Tyre for a small car that steers by running its two sides at different speeds, so every tyre scrubs sideways in each turn. It runs on lino, wood and short carpet.

From the wheel's mid-plane, in mm:

- Rolling diameter 85.
- Rim: seat Ø54.4, up to 13.4 on each side. From there a slope rises to Ø60 at 15.6, behind a flange that ends at 17.
- Inside: a foam filling, Ø74 and 20 wide, centred.
- Outside the rim, the nearest fixed part of the body is 28 inboard.
- Load: 3.4 N at rest, 150 N in a knock. Drive torque up to 0.30 N m must not turn the tyre on the rim.

It has to pass over the Ø60 flanges by hand in assembly. We need 2,000 a year.

Natural rubber stretches over the flanges and wears well under scrubbing. The walls are 2 mm, thin enough to peel off a mandrel in the mould and to give in a knock until the foam takes over.

The tread is ball-shaped, 40.3 mm in radius, with ten staggered rows of twenty spikes, each 2.25 mm high. On a hard floor only the middle rows touch: the outermost tips sit almost 3 mm higher, which keeps the contact narrow when the car spins. On carpet the next rows come into play. The spikes taper from 2.8 to 1.4 mm and bend easily, so the four tread segments of the mould can draw off them.

The tyre is 38 mm wide, so its sides bulge 2 mm past the rim's flanges and meet a wall first. The beads are 53.6 mm inside, 0.8 mm under the seat, and fill the slope behind the flange. That grip centres them, and glue carries the torque.

The part in CadQuery (millimetres):

```python
"""Tyre."""

from math import asin, cos, degrees, sin, sqrt
import cadquery as cq

TYRE_W, CROWN_R, SHOULDER_Z, BULGE_R, SEAM = 38, 40.3, 16.8, 33.6, 0.25
TYRE_WALL, BEAD_Z, BEAD_GRIP = 2, 10, 0.4  # the beads are stretched 1.5 % on their seat
SPIKES, SPIKE_ROWS, SPIKE_FIRST, SPIKE_STEP = 20, 5, 2.1, 3.15
SPIKE_ROOT_D, SPIKE_TIP_D, SPIKE_H = 2.8, 1.4, 2.25
RIM_D, RIM_W, FLANGE_T = 60, 34, 1.4
SEAT_D, SEAT_Z = 54.4, 13.4


def crown(z, inset=0):
    """Radius of the ball-shaped tread at z, or of a surface that lies inset under it."""
    return sqrt((CROWN_R - inset) ** 2 - z ** 2)


def make_spike():
    tip = SPIKE_TIP_D / 2
    tip_r = (tip ** 2 + 0.4 ** 2) / (2 * 0.4)
    half = asin(tip / tip_r) / 2
    return (
        cq.Workplane("XZ")
        .moveTo(0, SPIKE_H)
        .lineTo(0, -0.3)
        .lineTo(SPIKE_ROOT_D / 2 + 0.1, -0.3)
        .lineTo(tip, SPIKE_H - 0.4)
        .threePointArc((tip_r * sin(half), SPIKE_H - tip_r + tip_r * cos(half)), (0, SPIKE_H))
        .wire()
        .revolve(360, (0, 0, 0), (0, 1, 0))
    )


seat, flange, side = SEAT_D / 2, RIM_D / 2, TYRE_W / 2
inner_z = SHOULDER_Z - 1.6
knee = (flange + TYRE_WALL, RIM_W / 2 - 1.4)
spike = make_spike().val()
tyre = (
    cq.Workplane("XZ")
    # Centre seam, tread, shoulder and sidewall
    .moveTo(CROWN_R - SEAM, 0)
    .lineTo(crown(SEAM), SEAM)
    .threePointArc((crown(SHOULDER_Z / 2), SHOULDER_Z / 2), (crown(SHOULDER_Z), SHOULDER_Z))
    .threePointArc((BULGE_R + 1.9, side - 0.6), (BULGE_R, side))
    .threePointArc((BULGE_R - 2, side - 0.6), (flange, RIM_W / 2))
    # Bead, behind the rim's flange
    .lineTo(flange, RIM_W / 2 - FLANGE_T)
    .lineTo(seat, SEAT_Z)
    .lineTo(seat - BEAD_GRIP, SEAT_Z - BEAD_GRIP)
    .lineTo(seat - BEAD_GRIP, BEAD_Z)
    .lineTo(seat + TYRE_WALL, BEAD_Z)
    .lineTo(*knee)
    .threePointArc((BULGE_R, side - TYRE_WALL - 0.4), (crown(inner_z, TYRE_WALL), inner_z))
    .threePointArc((crown(inner_z / 2, TYRE_WALL), inner_z / 2), (CROWN_R - TYRE_WALL, 0))
    .mirrorX()
    .revolve(360, (0, 0, 0), (0, 1, 0))
)

# Ten staggered rows of spikes, square to the tread
spots = []
for row in range(-SPIKE_ROWS, SPIKE_ROWS):
    z = SPIKE_FIRST + row * SPIKE_STEP if row >= 0 else -SPIKE_FIRST + (row + 1) * SPIKE_STEP
    lean = degrees(asin(z / CROWN_R))
    spots += [
        cq.Location((0, 0, 0), (0, 0, 1), (k + row % 2 / 2 + 0.25) * 360 / SPIKES)
        * cq.Location((crown(z), 0, z), (0, 1, 0), 90 - lean)
        for k in range(SPIKES)
    ]

result = tyre.union(cq.Workplane().newObject([spike.moved(spot) for spot in spots]))
```
